On a 40 mm drive shaft, bearings and driven parts are held lengthwise as one stack between circlips. In three places the stack has a gap to fill.

- Gap: 18 mm, between a ball bearing 6008 and either a wheel hub with a 50 mm face or a gear sleeve of 55 mm.
- The piece turns with the shaft and may touch only the bearing's inner ring, which is about 49 mm across.
- In all three places it passes through a fixed 60 mm bore.
- It slides on by hand over the ground shaft.
- It locates only; the torque goes through keys.
- The surroundings are damp.
- 600 a year.

A plain ring is enough, since it only keeps two faces apart. It is turned from S235 tube, which leaves little to bore out, and zinc-plated against the damp.

The length of 18 mm is the dimension that matters, because it sets where the bearing sits. The outside is 48 mm, so the ring presses on the bearing's inner ring and stays clear of its seal. It also passes the 60 mm bore with 6 mm all round.

The bore is 40.2 mm. That slides over the shaft without scraping the bearing seats and still keeps the ring central enough. The wall of 3.9 mm gives square, stiff end faces. Chamfers of 0.5 mm at the bore and rim keep burrs out of the stack.

The part in CadQuery (millimetres):

```python
"""Wheel spacer."""

import cadquery as cq

SPACER_D = 48
PLATE_T = 5
PLATE_Y = 327
BOSS_H = 28
WHEEL_BEARING = (40, 68, 15)  # 6008
SHAFT_D = 40
PLATE_OUT = PLATE_Y + PLATE_T
BOSS_OUT = PLATE_OUT + BOSS_H

edge = 0.5
length = BOSS_OUT - WHEEL_BEARING[2] - PLATE_Y
spacer = (
    cq.Workplane("XY")
    .circle(SPACER_D / 2)
    .circle((SHAFT_D + 0.2) / 2)
    .extrude(length)
    .faces("<Z or >Z")
    .edges()
    .chamfer(edge)
)

result = spacer
```
